- Stiffener inside a large rubber lip seal. It keeps the seal round, and tight in the bore it is pressed into.
- Datum: the seal's outer face, z = 0; the seal is 12 mm deep.
- Bore round the seal: 542 mm. Leave at least 1 mm of rubber between.
- Turning plate inside the seal: 508 mm, running up to 0.2 mm off centre.
- Garter spring behind the lip: 3 mm thick on a 514.5 diameter, at z = 7.5. The lip and spring must be free to move.
- Rubber is cured onto this piece and must bond to it.
- Load: the squeeze of the press fit, all round.
- 1,500 a year.

An angle section does it: an upright rim backs the press fit, and a flat flange keeps the rim round. The rim is 539 outside, which leaves 1.5 mm of rubber to the bore. It is 9 mm high and starts 1 mm in, so rubber covers both ends. The flange reaches in to 518. It lies at the outer face, clear of the spring, and the lip stays free.

Soft DC01 sheet, 1 mm thick, forms easily. A press tool over half a metre across is hard to repay with 1,500 pieces a year, so the rim is spun up from a flat ring. The bend has an inside radius of 0.8 mm. The ring is phosphated and then coated with a bonding agent for NBR, which ties the rubber to the steel as it cures; phosphate alone would not hold it.

The model, in CadQuery:

```python
"""Seal case. Angle ring that keeps the outer seal round and tight in the housing.

z = 0 is the flange's outer face, 1 mm in from the seal's outer face.
"""

import cadquery as cq

CASE_BORE = 518
CASE_D = 539
CASE_H = 9
CASE_T = 1
CASE_BEND = 0.8

r0, r1 = CASE_BORE / 2, CASE_D / 2
bend_outer = CASE_BEND + CASE_T

case = (
    cq.Workplane("XZ")
    .moveTo(r0, 0)
    .lineTo(r1 - bend_outer, 0)
    .tangentArcPoint((r1, bend_outer), relative=False)
    .lineTo(r1, CASE_H)
    .lineTo(r1 - CASE_T, CASE_H)
    .lineTo(r1 - CASE_T, bend_outer)
    .tangentArcPoint((r1 - bend_outer, CASE_T), relative=False)
    .lineTo(r0, CASE_T)
    .close()
    .revolve(360, (0, 0, 0), (0, 1, 0))
)

result = case
```
